- A helicopter's swashplate has an outer ring that must not turn. A short stay rod holds it, and this bracket anchors the rod to the frame.
- Datum: centre of the front face of a servo bridge, a plate 40 mm high and 8 mm thick.
- Bridge: two M3 threads in its front face, 26 and 40 mm to the left, 16 mm up.
- Stay: its ball end is bolted on by an M3 × 14 screw that points forward, 45 mm left and 45 mm up. The ball's collar is 10 mm long, and its front end lies 2.06 mm behind the bridge's front face.
- A servo case passes through the bridge below; its top is 10 mm up.
- Load: 200 N along the stay, which lies across the aircraft, reversing.
- Vibration at 15 to 19 Hz.
- 60 a year.

The stay's bolt sits well above the bridge and slightly behind its front face, so a plain flat plate can't reach it. This bracket is milled from 6061 with a step. Its foot is 4 mm thick and lies on the bridge's front. Above the bridge it thickens backward to 6.06 mm, which brings its rear face to the ball's collar.

The step also rests on the bridge's top edge with 0.1 mm of play, which keeps the bracket from turning far if a screw slackens.

At 200 N the two M3 screws, 14 mm apart and 29 mm below the stay, see about 430 N each, some 85 MPa of shear. The plate itself is wide at the foot and tapers to the head, and its bending stress is only about 10 MPa.

The foot's holes are 3.4 mm wide, though, so friction has to hold the bracket against the reversing load. At a coefficient of 0.15 that takes 2.9 kN of clamping force per screw. M3 × 12 button heads would give about 2 kN at 1.2 N m, some 30% too little, and the bracket would shift to and fro. It is therefore held by M3 × 12 cap screws of class 12.9, set with medium thread lock and tightened to 2 N m, which gives about 3.3 kN. Their bare heads would press the foot with some 300 MPa, and 6061 yields at about 275 MPa, so each sits on a steel washer 7 mm wide and 0.5 mm thick. That leaves 7.5 mm of thread in the bridge. Clamping force set by torque can fall a quarter short, though, to 2.5 kN, so the foot is also bonded to the bridge with toughened epoxy, both faces roughened and degreased, and the screws are tightened before it sets. Over the 260 mm² where they meet, the load makes less than 5 MPa of shear, and such a bond takes some 20 MPa. Bracket and bridge can then only be replaced together.

The head is threaded M3; the bolt enters it by 4 mm. The lower edge stops at 11 mm, 1 mm clear of the servo.

The model, in OpenSCAD:

```openscad
// Stay bracket. Stands on the front bridge; the stay from its head keeps the fixed ring from turning.
//
// The origin is the centre of the bridge's rear face, 8 mm behind the brief's datum; x points right, y up and z aft.

$fn = 96;
eps = 0.01;

CLEAR_3 = 3.4;
FIXED_Z = 547;
SERVO_Z = 502;
SERVO_HORN = 19;
SWASH_R = 2 * SERVO_HORN / cos(30);
BALL_HALF = 5;
SERVO_SETBACK = 11;
LUG_DEPTH = 10;
BRIDGE_T = 8;
BRIDGE_H = 40;
BRIDGE_Y = [-SWASH_R / 2 - SERVO_SETBACK - LUG_DEPTH, SWASH_R + SERVO_SETBACK + LUG_DEPTH];
STAY_L = FIXED_Z - SERVO_Z;
STAY_FOOT_T = 4;
STAY_HOLES = [[-40, 16], [-26, 16]];
FRAME_HALF = 56;

head = FIXED_Z - SERVO_Z;
back = -BRIDGE_T - STAY_FOOT_T;

function xy(c) = [c[0], c[1]];
function unit(v) = v / norm(v);

// Centre of the arc of radius r at corner p, between the directions a and b of its sides.
function arc_centre(p, a, b, r) = p + unit(a + b) * r / sin(acos(a * b) / 2);

// A convex flat shape through corners [x, y, radius].
module outline(corners) {
    n = len(corners);
    hull()
        for (k = [0 : n - 1]) {
            here = xy(corners[k]);
            a = unit(xy(corners[(k + n - 1) % n]) - here);
            b = unit(xy(corners[(k + 1) % n]) - here);
            r = corners[k][2];
            translate(arc_centre(here, a, b, r)) circle(r);
        }
}

difference() {
    translate([0, 0, back])
        linear_extrude(-SWASH_R - BALL_HALF - BRIDGE_Y[0] - back)
            outline([
                [-STAY_L - 6, 11, 2],
                [-20, 11, 2],
                [-20, 22, 4],
                [-STAY_L + 4, head + 5, 4],
                [-STAY_L - 6, head + 5, 4]
            ]);

    // the bridge
    translate([-FRAME_HALF, -(BRIDGE_H + 0.2) / 2, -BRIDGE_T])
        cube([2 * FRAME_HALF, BRIDGE_H + 0.2, BRIDGE_T]);

    // for cap screws of class 12.9 on washers, at 2 N m; the foot is also bonded to the bridge
    for (p = STAY_HOLES)
        translate([p[0], p[1], back - eps])
            cylinder(d = CLEAR_3, h = STAY_FOOT_T + 2 * eps);

    // the stay's hole in the head
    translate([-STAY_L, head, back - eps])
        cylinder(d = 3, h = BRIDGE_T + eps);
}
```
